On each arm of our hexacopter, a two-part clamp grips a metal barrel and carries either a leg or an antenna mast. Please design the plain half, the same for all six arms; 300 a year.

The barrel is 31 mm in diameter and 33 mm long. Measure s inboard from the shoulder at its outer end. Beyond the shoulder a 48 mm lock collar turns. A shell tube, 38 mm outside and 35.2 mm inside, begins at s = 47.5, and the gap up to it should be covered.

The other half ends 0.3 mm from the barrel's mid-plane. It has 3.4 mm holes at s = 10 and 28, 22 mm to each side. On two arms a screw head, 5.5 mm across and 3 mm high, stands on your side of the barrel at s = 18.

A hard landing puts 94 N upward on a foot 190 mm outboard of the clamp's middle. It is exposed to rain and sun.

The landing rocks the clamp about its outer end with 94 × 172 = 16 N m and pulls the inner pair of bolts with about 270 N each. Under a 9 mm washer that is 5 MPa, which PA12 bears, so the bolt seats are 11 mm pockets for large washers, over 4.4 mm of material.

Printing in nylon powder suits the shape, which is round inside and tapered outside, and needs no tool. The bore is 30.97 mm, a trace under the barrel, and the face stops 0.3 mm short of the mid-plane. The bolts therefore squeeze the barrel before the halves can meet.

The body is 70 mm wide and 22 mm high, falling away to thin edges. A nose runs inboard to s = 47, half a millimetre from the shell, with the shell's own 35.2 mm inside diameter. A 6 mm recess fits over the screw head, which keys the cap against turning on the two arms that have it there.

The part in CadQuery (millimetres):

```python
"""Clamp cap. The barrel's axis is x, pointing outboard, with s = -17 - x. The cap lies below the barrel's mid-plane, z = 0."""

import cadquery as cq

M3_CLEAR = 3.4
BARREL_D = 31
ROOT_KEY = -35
CLAMP_FROM, CLAMP_TO, CLAMP_NOSE, CLAMP_W, CLAMP_H, CLAMP_GAP, CLAMP_SEAT = -54, -18, -64, 70, 22, 0.6, 4.7
CLAMP_BOLTS, WASHER_POCKET = [(x, y) for x in (-45, -27) for y in (-22, 22)], 11
SHELL_WALL = 1.4
LOBE_R = 19


def clamp_half():
    body = (
        cq.Workplane("YZ", origin=(CLAMP_FROM, 0, 0))
        .polyline([(CLAMP_W / 2, -2), (CLAMP_W / 2, 2), (8, CLAMP_H), (-8, CLAMP_H), (-CLAMP_W / 2, 2), (-CLAMP_W / 2, -2), (-8, -CLAMP_H), (8, -CLAMP_H)])
        .close()
        .extrude(CLAMP_TO - CLAMP_FROM)
        .edges("|X")
        .edges(">Z or <Z")
        .fillet(14)
    )
    nose = (
        cq.Workplane("XY")
        .polyline([(CLAMP_NOSE, 0), (CLAMP_NOSE, LOBE_R + 1), (CLAMP_FROM, CLAMP_H - 0.5), (CLAMP_FROM, 0)])
        .close()
        .revolve(360, (0, 0, 0), (1, 0, 0))
    )
    upper = cq.Workplane("XY", origin=(CLAMP_NOSE, 0, -CLAMP_GAP / 2)).box(
        -2 * CLAMP_NOSE, 2 * CLAMP_W, CLAMP_W, centered=(True, True, False)
    )
    bolts = cq.Workplane("XY").pushPoints(CLAMP_BOLTS).circle(M3_CLEAR / 2).extrude(CLAMP_H, both=True)
    pockets = (
        cq.Workplane("XY", origin=(0, 0, -CLAMP_SEAT))
        .pushPoints(CLAMP_BOLTS)
        .circle(WASHER_POCKET / 2)
        .extrude(-CLAMP_H)
    )
    return body.union(nose).cut(upper).cut(bolts).cut(pockets)


def clamp_bores(half):
    nose_end = cq.Workplane("YZ", origin=(CLAMP_NOSE, 0, 0))
    barrel = nose_end.circle((BARREL_D - 0.03) / 2).extrude(CLAMP_TO - CLAMP_NOSE)
    lobe = nose_end.circle(LOBE_R - SHELL_WALL).extrude(CLAMP_FROM + 2 - CLAMP_NOSE)
    key = cq.Workplane("XY", origin=(ROOT_KEY, 0, 0)).circle(6 / 2).extrude(-(BARREL_D / 2 + 3.5))  # fits over the screw head on the barrel
    return half.cut(barrel).cut(lobe).cut(key)


result = clamp_bores(clamp_half())
```
